In a small rack-and-pinion gripper, this block carries the gear motor below and guides two sliding racks above. Datum: centre of the lower face, X along the 38 mm side.
- Housing below and guide rail above, both 38 x 23.5 mm, 9 mm apart.
- Housing: M2.5 threads at (±6.25, ±8.5); 2 mm dowels at ±(9.6, 9.4), standing up 2.5 mm.
- Gear motor: face at Z 0, pilot 7.97 x 1.5 mm, M2 threads 3.5 mm deep at (±6.5, 0). Its 7.4 mm pinion stays on when it is taken out downwards.
- Racks: hardened steel, 10.54 mm wide, 4.37 mm high, tops level with the rail's underside. Their outer ends, with 2 mm corners, run from X ±13.5 to ±16.5 and must stop 0.1 mm later.
- Rail: M2.5 screws at (±13.5, ±8.75) reach 5 mm down; 2 mm dowels at (0, ±8.5).
- Side push from a rack: up to about 90 N. Greased, 600 a year.

Pinion and racks mesh properly only if the motor's seat and the racks' pocket share one centre. I mill pocket, pilot bore and rail dowel holes in one set-up, from 6061-T6. Hard anodising gives the steel racks a surface to slide on; threads, reamed holes and the pilot bore are masked. A coat of 0.03 to 0.05 mm would narrow that bore by as much, and the motor's pilot has only 0.03 mm of play.

The pocket is 33.2 x 10.6 mm and 4.4 mm deep. Its ends are the opening stops, and its 1.75 mm corners stay clear of the racks' 2 mm ones. The pilot bore is 8 mm right through, so the pinion passes it.

Under the pocket 4.6 mm remains. The M2 heads are sunk 2.2 mm into that floor, below the racks, with 2.4 mm left to clamp. The housing screws are counterbored from the top, so the rail can sit flat over them. Those counterbores leave 0.8 mm to the pocket, or 0.5 mm at its chamfered rim. The recesses for the M2 heads also leave 0.5 mm to the pilot bore.

CAD program (CadQuery, mm):

```python
"""Upper block."""

import math
import cadquery as cq

WIDTH, THICK = 38, 23.5
CORNER = 1  # chamfer on the upright corners
SEAM = 0.15  # edge break at the joint faces
LEAD_IN = 0.3
BLOCK_H = 9
STROKE = 3  # of each jaw
# Bores: d, depth, drill, drill_depth, mouth
STACK_THREAD = (2.5, 6.5, 2.05, 7.8, 2.9)
TIGHT_DOWEL = (2, 3.5, 1.9, 4.5, 2.6)  # H7, a locating fit on an m6 pin, which the other piece shuts in
LOOSE_DOWEL = (2.03, 3, 1.9, 3.6, 2.6)  # slip fit, with room for 0.02 of pitch error
SCREW_CLEAR = 2.9
HEAD_BORE = 4.8
HEAD_DEPTH = 2.7
STACK_SCREWS = [(sx * 6.25, sy * 8.5) for sx, sy in ((-1, -1), (1, -1), (1, 1), (-1, 1))]
RAIL_SCREWS = [(sx * 13.5, sy * 8.75) for sx, sy in ((-1, -1), (1, -1), (1, 1), (-1, 1))]
BLOCK_DOWELS = [(-9.6, -9.4), (9.6, 9.4)]
RAIL_DOWELS = [(0, -8.5), (0, 8.5)]
PILOT_D = 8
MOTOR_SCREWS = [(-6.5, 0), (6.5, 0)]
MOTOR_SCREW_CLEAR, MOTOR_HEAD_BORE, MOTOR_HEAD_DEPTH = 2.2, 4, 2.2
POCKET_W, POCKET_DEPTH, POCKET_R = 10.6, 4.4, 1.75
OVERRUN = 0.1  # from the end of the stroke to the opening stop
RACK_HEAD_L = 6
PIN_X = 10.5
POCKET_L = 2 * (PIN_X + RACK_HEAD_L / 2 + STROKE + OVERRUN)  # its ends are the opening stops


def blind_hole(d, depth, drill, drill_depth, mouth, point=140):
    """The room of a drilled and then tapped or reamed hole: mouth at the origin, running to -Z."""
    r, pilot, mouth = d / 2, drill / 2, mouth / 2
    tip = pilot / math.tan(math.radians(point / 2))
    return (
        cq.Workplane("XZ")
        .polyline([(0, 0), (0, -drill_depth - tip), (pilot, -drill_depth), (pilot, -depth),
                   (r, -depth), (r, r - mouth), (mouth, 0)])
        .close()
        .revolve(360, (0, 0, 0), (0, 1, 0))
    )


block = (
    cq.Workplane("XY")
    .box(WIDTH, THICK, BLOCK_H, centered=(True, True, False))
    .edges("|Z").chamfer(CORNER)
    .faces("|Z").edges().chamfer(SEAM)
)

# rack pocket
pocket = (
    cq.Workplane("XY", origin=(0, 0, BLOCK_H - POCKET_DEPTH))
    .box(POCKET_L, POCKET_W, POCKET_DEPTH, centered=(True, True, False))
    .edges("|Z").fillet(POCKET_R)
)
pocket_rim = cq.selectors.BoxSelector(
    (-POCKET_L / 2 - 0.1, -POCKET_W / 2 - 0.1, BLOCK_H - 0.1),
    (POCKET_L / 2 + 0.1, POCKET_W / 2 + 0.1, BLOCK_H + 0.1),
)
block = block.cut(pocket).faces(">Z").edges(pocket_rim).chamfer(LEAD_IN)

block = (
    block
    # seat of the gearbox pilot
    .faces("<Z").workplane(origin=(0, 0, 0))
    .cskHole(PILOT_D, PILOT_D + 2 * LEAD_IN, 90)
    .faces(">Z").workplane(offset=-POCKET_DEPTH, origin=(0, 0, 0))
    .pushPoints(MOTOR_SCREWS)
    .cboreHole(MOTOR_SCREW_CLEAR, MOTOR_HEAD_BORE, MOTOR_HEAD_DEPTH)
    .faces(">Z").workplane(origin=(0, 0, 0))
    .pushPoints(STACK_SCREWS)
    .cboreHole(SCREW_CLEAR, HEAD_BORE, HEAD_DEPTH)
)

for x, y in RAIL_SCREWS:
    block = block.cut(blind_hole(*STACK_THREAD).translate((x, y, BLOCK_H)))
for x, y in RAIL_DOWELS:
    block = block.cut(blind_hole(*TIGHT_DOWEL).translate((x, y, BLOCK_H)))
for x, y in BLOCK_DOWELS:
    block = block.cut(blind_hole(*LOOSE_DOWEL).rotate((0, 0, 0), (1, 0, 0), 180).translate((x, y, 0)))

result = block
```
